This cover closes the left side of the housing round a measuring machine's guide rail. Datum: the rail's middle at table height; x right, y rear, z up.

It fixes to two upright plates, 12 mm thick, centred at y = ±716. Their left edges are at x = −223.5, with M5 threads at z = −200, −40 and 90. Below, a floor with a 25 mm upturned rim, also at x = −223.5, starts at z = −260.

Above z = 150 a moving foot fills the space right of x = −115; lower down it reaches out to x = −165. The column above it passes over the housing at z = 188. Pleated bellows, 280 mm wide and 19 mm deep, close the gap before and behind the foot. Their left edge must slide on this cover at z = 160 and be kept from straying sideways.

End panels close y = −778 and y = 873. They take over the top in front of y = −680 and behind y = 760, and expect a 50 x 50 mm bevel along the upper left edge. Operators see and touch this side every day. 300 a year.

One long profile can do all of this: side, bevel, top and track for the bellows. It is laser-cut from 1.5 mm DC01, bent on the brake and powder-coated. Steel suits a side that is touched daily, and a profile this long needs no tool beyond the brake.

From below, the sheet rises from z = −260 to 135, leans in over the 50 mm bevel and runs flat at z = 185, 3 mm under the passing column. At x = −143 it drops 25 mm and turns in to a ledge at z = 160, which ends at x = −119. The bellows' edge at x = −140 slides on the ledge, and the drop beside it keeps them straight. The foot passes 4 mm from the ledge's edge.

These bends also stiffen the upper edge between the fixings, which are 1,432 mm apart. The floor's rim backs the lower edge. Near both ends the top is cut away, and at the front the bevel is mitred, so the end panels can take over. This leaves a strip of the top only 4 mm wide beside the bevel, 114 mm long at the rear and 16 mm at the front, and the bevel itself narrows to 3 mm at its front end. The brake needs about 6 mm to fold 1.5 mm sheet, so cut to their final width these edges would not bend true. The blank therefore keeps a 10 mm waste strip along them, held by small bridges; it is broken off after bending, and the stubs are filed smooth before coating. The program builds the finished cover, so strip and bridges are added to the flat pattern for the laser. Six 5.5 mm holes take the M5 screws.

CAD program (CadQuery, mm):

```python
"""Outer cover."""

import math
import cadquery as cq

BOTH = (-1, 1)
TABLE_L = 1420
SHEET = 1.5
HOUSE_LEFT = -225
HOUSE_TOP = 185
HOUSE_LOW = -260
HOUSE_BEVEL, SLOPE_RUN = 50, 80
TROUGH_HALF, TROUGH_FRONT, TROUGH_REAR, LEDGE_Z, LEDGE_HALF = 143, -680, 760, 160, 119
BULKHEAD_T = 12
FRONT_POST, REAR_POST = 55, 150  # standoffs from the bulkheads to the end panels
HOUSE_FRONT, HOUSE_REAR = -(TABLE_L / 2 + BULKHEAD_T + FRONT_POST + SHEET), TABLE_L / 2 + BULKHEAD_T + REAR_POST + SHEET
OUTER_SCREWS = (-200, -40, 90)
CLEAR = {3: 3.4, 4: 4.5, 5: 5.5, 6: 6.6, 8: 9, 10: 11}


def bends(points):
    """A filter for the edges that run along y through the (x, z) points."""
    return lambda e: any(math.hypot(e.Center().x - x, e.Center().z - z) < 0.1 for x, z in points)


HOUSE_EAVE = HOUSE_TOP - HOUSE_BEVEL
OUTER_LINE = [(-LEDGE_HALF, LEDGE_Z), (-TROUGH_HALF, LEDGE_Z), (-TROUGH_HALF, HOUSE_TOP), (HOUSE_LEFT + HOUSE_BEVEL, HOUSE_TOP), (HOUSE_LEFT, HOUSE_EAVE), (HOUSE_LEFT, HOUSE_LOW)]
BEND_SHIFT = SHEET * math.tan(math.radians(22.5))
INNER_LINE = [
    (-LEDGE_HALF, LEDGE_Z - SHEET),
    (-TROUGH_HALF - SHEET, LEDGE_Z - SHEET),
    (-TROUGH_HALF - SHEET, HOUSE_TOP - SHEET),
    (HOUSE_LEFT + HOUSE_BEVEL + BEND_SHIFT, HOUSE_TOP - SHEET),
    (HOUSE_LEFT + SHEET, HOUSE_EAVE - BEND_SHIFT),
    (HOUSE_LEFT + SHEET, HOUSE_LOW),
]
BEVEL = cq.Plane(origin=(HOUSE_LEFT, 0, HOUSE_EAVE), xDir=(0, -1, 0), normal=(-1, 0, 1))
BEVEL_L = math.hypot(HOUSE_BEVEL, HOUSE_BEVEL)
BULKHEAD_Y = TABLE_L / 2 + BULKHEAD_T / 2
OUTER_POINTS = [(s * BULKHEAD_Y, z) for s in BOTH for z in OUTER_SCREWS]

# sheet bent with an inside radius of one thickness; the ledge bends the other way
cover = (
    cq.Workplane("XZ", origin=(0, HOUSE_REAR, 0))
    .polyline(OUTER_LINE + INNER_LINE[::-1])
    .close()
    .extrude(HOUSE_REAR - HOUSE_FRONT)
)
cover = cover.edges("|Y").filter(bends([INNER_LINE[1], *OUTER_LINE[2:5]])).fillet(2 * SHEET)
cover = cover.edges("|Y").filter(bends([OUTER_LINE[1], *INNER_LINE[2:5]])).fillet(SHEET)

# the end panels take over the top; here and along the mitre the blank keeps a waste strip until it is bent
top_left = HOUSE_LEFT + HOUSE_BEVEL + 4
for low, high in ((HOUSE_FRONT, TROUGH_FRONT + 0.5), (TROUGH_REAR - 0.5, HOUSE_REAR)):
    cover = cover.cut(
        cq.Workplane("XY", origin=(top_left, low, HOUSE_EAVE))
        .box(-top_left, high - low, HOUSE_TOP - HOUSE_EAVE, centered=False)
    )

mitre = -HOUSE_FRONT - SLOPE_RUN - 3
cover = cover.cut(
    cq.Workplane(BEVEL)
    .workplane(offset=-8)
    .polyline([(-HOUSE_FRONT, 3), (-HOUSE_FRONT, BEVEL_L + 6), (mitre, BEVEL_L + 6), (mitre, BEVEL_L - 3)])
    .close()
    .extrude(9)
)

# the notch shortens this bend
cover = cover.cut(
    cq.Workplane("XZ", origin=(0, HOUSE_REAR, 0))
    .polyline([(HOUSE_LEFT, HOUSE_EAVE - 2), (HOUSE_LEFT + 4.8, HOUSE_EAVE - 2), (HOUSE_LEFT, HOUSE_EAVE + 2.8)])
    .close()
    .extrude(26)
)

cover = cover.cut(
    cq.Workplane("YZ", origin=(HOUSE_LEFT, 0, 0))
    .pushPoints(OUTER_POINTS)
    .circle(CLEAR[5] / 2)
    .extrude(SHEET)
)

result = cover
```
